A lever shuts the grip of a turning mandrel by pushing this sleeve along the axis. The sleeve itself must not turn. Datum: its rear face, grip open.

- It slides in a 53 mm bore, round a turning 35 mm spindle. From 44 mm ahead of the datum the spindle is 40 mm thick.
- Its rear face pushes the washer of a needle bearing, 35 × 52 mm.
- The lever's finger comes from above. It is 15 mm wide and 10.5 mm thick, and tilts 3.9° each way. Its pushing flank, crowned to a 30 mm radius, bears about 23 mm above the axis and 6.7 mm ahead of the datum.
- A fixed bush begins 44.5 mm ahead of the datum.

The push is 11.5 kN and the travel 6.5 mm backward, 80 times a day for 15 years, in grease. 150 a year.

The finger touches along a line only 15 mm long. With its 30 mm crown, 11.5 kN gives a contact pressure of 0.418 × √(11,500 × 210,000 / (15 × 30)) = 970 MPa. That calls for a hard surface, so the sleeve is turned from 42CrMo4, then hardened and ground.

The push is 23 mm off the axis and tries to tip the sleeve with 265 N m. A long guide helps, so it is 41.5 mm long, which leaves 3 mm to the bush and 2.5 mm to the thicker part of the spindle. Outside it is 52.95 mm, for a close sliding fit. The 37 mm bore keeps it 1 mm off the turning spindle.

The finger stands in a pocket through the upper wall, 18 mm long so that it can tilt and 22 mm wide. The same pocket keeps the sleeve from turning.

The part in FreeCAD (millimetres):

```python
"""Slider. Runs in the barrel, clear of the spindle. The finger stands in its pocket, and keeps it from turning. The axis is z, rearward, and y is up; the rear face lies at z = -3.5."""

import math
import FreeCAD as App
import Part
from FreeCAD import Vector


def sin(degrees):
    return math.sin(math.radians(degrees))


def cos(degrees):
    return math.cos(math.radians(degrees))


PIVOT_Z = 71
GRIP_Z = 367
FINGER = 48
GRIP_STROKE = 40
FINGER_X = (-17.5, -7)
FINGER_R = 30
LEVER_L = GRIP_Z - PIVOT_Z
LEVER_LEAN = math.degrees(math.asin(GRIP_STROKE / 2 / LEVER_L))
BARREL_BORE = 53
SLIDER_D, SLIDER_BORE, SLIDER_X, POCKET = BARREL_BORE - 0.05, 37, (-45, -3.5), (18, 22, 3.2)  # the slider doesn't turn
POCKET_X = (FINGER_X[1] - FINGER_R) * cos(LEVER_LEAN) - FINGER * sin(LEVER_LEAN) + FINGER_R - POCKET[0] / 2
Z = Vector(0, 0, 1)


def half_section(*points):
    """The section of a turned piece, from (diameter, z) or (diameter, z, chamfer) in turn."""
    plain, outline = [Vector(p[0] / 2, 0, p[1]) for p in points], []
    for k, point in enumerate(points):
        sides = (plain[k - 1], plain[(k + 1) % len(plain)]) if len(point) > 2 else ()
        outline += [plain[k] + (side - plain[k]).normalize() * point[2] for side in sides] or [plain[k]]
    return Part.Face(Part.makePolygon(outline + outline[:1]))


front, back = SLIDER_X
section = half_section((SLIDER_BORE, front, 0.5), (SLIDER_D, front, 0.5), (SLIDER_D, back, 0.5), (SLIDER_BORE, back, 0.5))
slider = section.revolve(Vector(0, 0, 0), Z, 360)

length, width, radius = POCKET
pocket = Part.makeBox(width, SLIDER_D, length, Vector(-width / 2, 0, POCKET_X - length / 2))
pocket = pocket.makeFillet(radius, [e for e in pocket.Edges if abs(e.Length - SLIDER_D) < 1e-6])

result = slider.cut(pocket)
Part.show(result)
```
